A snap-on lid closes the service opening of a robot joint, and dust and splashes must stay out to IP54. This part seals the gap.

- Below it: the cover's flat plastic top, free from the Ø90 opening to its edge at about Ø106.
- Above it: the lid's flat rim, from Ø98.8 to Ø105.6, which stands 1.0 mm over the cover once snapped on.
- The lid's snaps and their shoulders reach out to Ø91.2.
- A notch for a screwdriver cuts into both rims from outside, as far in as Ø102.8. Water can stand in it.
- Only three small plastic snaps pull the lid down, so it must yield easily.
- It has to stay in place while the lid is off.
- 1,500 a year.

Three small snaps can't squeeze solid rubber, so I use soft closed-cell foam with an adhesive back. It sticks to the cover and stays there when the lid comes off. A flat ring needs only a steel-rule die.

The foam is 1.5 mm thick and is squeezed to 1.0, by a third, which takes up the unevenness of two moulded faces.

The ring is 3 mm wide, from Ø96.4 to Ø102.4. Its outer edge ends 0.2 mm inside the notch, so the seal is unbroken there. But the notch's end stops only a blade thicker than the 1.0 mm gap: a thinner one, as on most screwdrivers that fit the notch, can slip between the rims and cut the foam. Lift the lid with a blunt tool 1.5 to 2 mm thick and at most 5 mm wide. The lid's rim presses on the outer 1.8 mm; the rest gives the adhesive more hold and still clears the snaps by 2.6 mm.

The part in FreeCAD (millimetres):

```python
"""Large lid gasket, drawn unsqueezed. Its glued face is at z = 0 and lies on the cover's top, which is at seam_z in the joint."""

import math
import FreeCAD as App
import Part
from FreeCAD import Vector

LID_GASKET_W, LID_GASKET_T, LID_GASKET_INSET, LID_GAP = 3, 1.5, 1.6, 1  # foam between cover and lid


class LARGE:
    """Base, shoulder and elbow. z runs from the housing's output face to the cap, x toward the branch."""

    belly_r, belly_z, barrel_arc = 61, 53, 390
    cap_step, seam_z = 1.5, 124


def barrel_r(j, z):
    return j.belly_r - j.barrel_arc + math.sqrt(j.barrel_arc**2 - (z - j.belly_z) ** 2)


def cap_r(j, z):
    return barrel_r(j, z) - j.cap_step


def lid_rim(j):
    """Radius and height."""
    return cap_r(j, j.seam_z + LID_GAP), j.seam_z + LID_GAP


def lid_gasket_radii(j):
    outer = lid_rim(j)[0] - LID_GASKET_INSET
    return outer, outer - LID_GASKET_W


L = LARGE
j = L

outer, inner = lid_gasket_radii(j)
gasket = Part.makeCylinder(outer, LID_GASKET_T).cut(Part.makeCylinder(inner, LID_GASKET_T))

result = gasket
Part.show(result)
```
